- Job: a block that joins a carrier's thin outer shell to its deck, so that the shell can be unscrewed from below.
- Shell: ABS wall 2.7 mm thick, leaning inward by 3.3° towards the top. The block sits against its inside, and no fastener may show outside.
- Deck: flat sheet 2.5 mm thick, under the block. An M5 × 10 screw comes up through it, its axis 10.8 mm inside the shell's outer face at deck level.
- The thread is a standard M5 insert, drawn 6 mm across, without its knurls, and 7 long.
- Load: people lift the carrier by its shell, and about 260 N hangs below. The four blocks nearest the hands may take it all, 65 N each.
- Eight per carrier make 240 a year, for indoor use.

Bonding keeps the shell's outside unbroken, and the bond line decides the size. The block is 30 wide, 16 deep and 14 high, which gives about 420 mm² against the shell. A pull of 65 N is 0.15 MPa in shear. The screw pulls 8 mm from the bonded face, and that moment adds 65 × 8 / 980 = 0.5 MPa of peel at the edge, which is low for a structural adhesive.

The back face leans by 3.3° so that the adhesive stays 0.1 mm thick from bottom to top.

Sintered PA12 suits a small block with a sloping face, and it takes a hot insert. The hole is 6.4 mm wide and 11 deep: 7 for the insert and 4 for the screw's tip and displaced plastic. It leaves at least 4.1 mm of wall front and back. A common M5 hot insert is about 7 mm over its knurls, which so have 0.3 mm of plastic all round to melt into. A hole of 6 mm, as wide as the insert without its knurls, is too narrow: in it the insert starts badly, can go in askew and pushes up too much plastic. If the insert's maker gives another width, the hole must take that one. The upper inner edge is cut off by 3 mm.

The model, in build123d:

```python
"""Shell foot."""

from math import atan, degrees, radians, tan
from build123d import *

UP = (Align.CENTER, Align.CENTER, Align.MIN)
INSERT_LENGTH = {2: 3, 3: 4, 5: 7}
SKIRT_Z, RIM_Z = 225, 485
SKIRT, RIM = (325, 216, 60), (310, 172, 36)  # half across the flats, half a long side, corner radius
SHELL_FOOT = (30, 16, 14)
WALL_LEAN = degrees(atan((SKIRT[0] - RIM[0]) / (RIM_Z - SKIRT_Z)))

width, depth, height = SHELL_FOOT
with BuildPart() as foot:
    with BuildSketch(Plane.YZ):
        Polygon((-depth / 2, 0), (depth / 2, 0), (depth / 2, height - 3), (depth / 2 - 3, height), (height * tan(radians(WALL_LEAN)) - depth / 2, height), align=None)
    extrude(amount=width / 2, both=True)
    Cylinder(3.2, INSERT_LENGTH[5] + 4, align=UP, mode=Mode.SUBTRACT)  # for a hot insert about 7 over its knurls

result = foot.part
```
